- One half of a ball-shaped housing for a zoom camera on an outdoor robot. Datum: where lens axis and tilt axis cross. The halves meet in the plane through the lens axis, square to the tilt axis.
- Camera: 62 × 44 × 36 mm, 210 g, front 36 ahead of the datum. Its side face lies 18 from the joint plane, with two M3 threads 15 ahead of and behind the tilt axis. Lens 36 across, its end 49 ahead of the datum.
- Round glass window, 42 × 2, in front of the lens, shared by both halves.
- The other half has three M3 threads at radius 44, at 60, 180 and 300° from the lens axis.
- Pivot pin of 14 mm on the tilt axis, its end 36 from the joint plane.
- Fork: inner face 43 from the joint plane, floor 71 below the tilt axis.
- Rain; loads up to 20 N. 60 a year.

The shell joins a sphere, a camera seat, screw wells and half a window frame. At 60 a year a mould would not pay, so it is printed in PA12 powder, which needs no supports inside.

The sphere has a radius of 57 mm and a 3 mm wall. It is cut flat 42 mm from the joint, 1 mm short of the fork. The flat is 6 mm thick, and the pivot's hole there is 14.25 mm across and 8 deep.

A block of 44 × 30 mm rises from the flat to the camera's side. Two screws reach the camera through deep wells, with 5 mm of plastic under their heads. Three posts of 11 mm carry the joint's screws in the same way, with 8 mm under the heads.

The lens opening is 38.4 mm, and a 42.4 mm recess in front leaves a ledge 2 mm wide to glue the window on. The glass sits below the sphere's surface, which guards it.

The model, in CadQuery:

```python
"""Ball pivot half."""

from math import sqrt
import cadquery as cq

CLEAR = {3: 3.4, 4: 4.5, 5: 5.5, 6: 6.6, 8: 9}  # ISO 273 clearance holes
CAP_HEAD = {3: 5.5, 4: 7, 5: 8.5, 6: 10, 8: 13}  # ISO 4762
PRINT_WALL = 3
BALL_R = 57
BALL_W = 84
LENS_D = 38
ZOOM = (62, 36, 44)
PIVOT_D = 14
WINDOW = (42, 2)
WINDOW_X = 50

BALL_WALL, BALL_BOLT_R, ZOOM_FRONT = 6, 44, 36


def ball(r):
    return cq.Workplane("XY").sphere(r).rotate((0, 0, 0), (0, 0, 1), 20)


# the hollow, less the end wall, the bolt posts and the window's seat
end_wall = (
    cq.Workplane("XY", origin=(0, 0, -BALL_W / 2))
    .circle(sqrt(BALL_R ** 2 - BALL_W ** 2 / 4) + 2)
    .extrude(BALL_WALL)
)
posts = (
    cq.Workplane("XY")
    .polarArray(BALL_BOLT_R, 60, 360, 3)
    .circle(5.5)
    .extrude(sqrt(BALL_R ** 2 - BALL_BOLT_R ** 2), both=True)
)
window_seat = (
    cq.Workplane("YZ", origin=(WINDOW_X - PRINT_WALL, 0, 0))
    .circle(WINDOW[0] / 2 + 2 * PRINT_WALL + 1)
    .extrude(BALL_R)
)
hollow = ball(BALL_R - PRINT_WALL).cut(end_wall).cut(posts).cut(window_seat)

lens_hole = (
    cq.Workplane("YZ", origin=(BALL_R, 0, 0))
    .circle((LENS_D + 0.4) / 2)
    .extrude(-(BALL_R - ZOOM_FRONT))
)
window_hole = (
    cq.Workplane("YZ", origin=(BALL_R, 0, 0))
    .circle((WINDOW[0] + 0.4) / 2)
    .extrude(-(BALL_R - WINDOW_X))
)

half = (
    cq.Workplane("XY", origin=(0, 0, -BALL_W / 2))
    .box(3 * BALL_R, 3 * BALL_R, BALL_W / 2, centered=(True, True, False))
    .intersect(ball(BALL_R))
    .cut(hollow)
    .cut(lens_hole)
    .cut(window_hole)
)

camera_seat = (
    cq.Workplane("XY", origin=(0, 0, -ZOOM[1] / 2))
    .rect(ZOOM[0] - 18, ZOOM[2] - 14)
    .extrude(-((BALL_W - ZOOM[1]) / 2 - 1))
)

half = (
    half.union(camera_seat)
    .faces("<Z")
    .workplane(origin=(0, 0, -BALL_W / 2))
    .tag("face")
    .hole(PIVOT_D + 0.25, BALL_WALL + 2)
    .workplaneFromTagged("face")
    .polarArray(BALL_BOLT_R, 60, 360, 3)
    .cboreHole(CLEAR[3], CAP_HEAD[3] + 1, BALL_W / 2 - 8, BALL_W / 2)
    .workplaneFromTagged("face")
    .pushPoints([(15, 0), (-15, 0)])
    .cboreHole(CLEAR[3], CAP_HEAD[3] + 1, (BALL_W - ZOOM[1]) / 2 - 5, (BALL_W - ZOOM[1]) / 2)
)

result = half
```
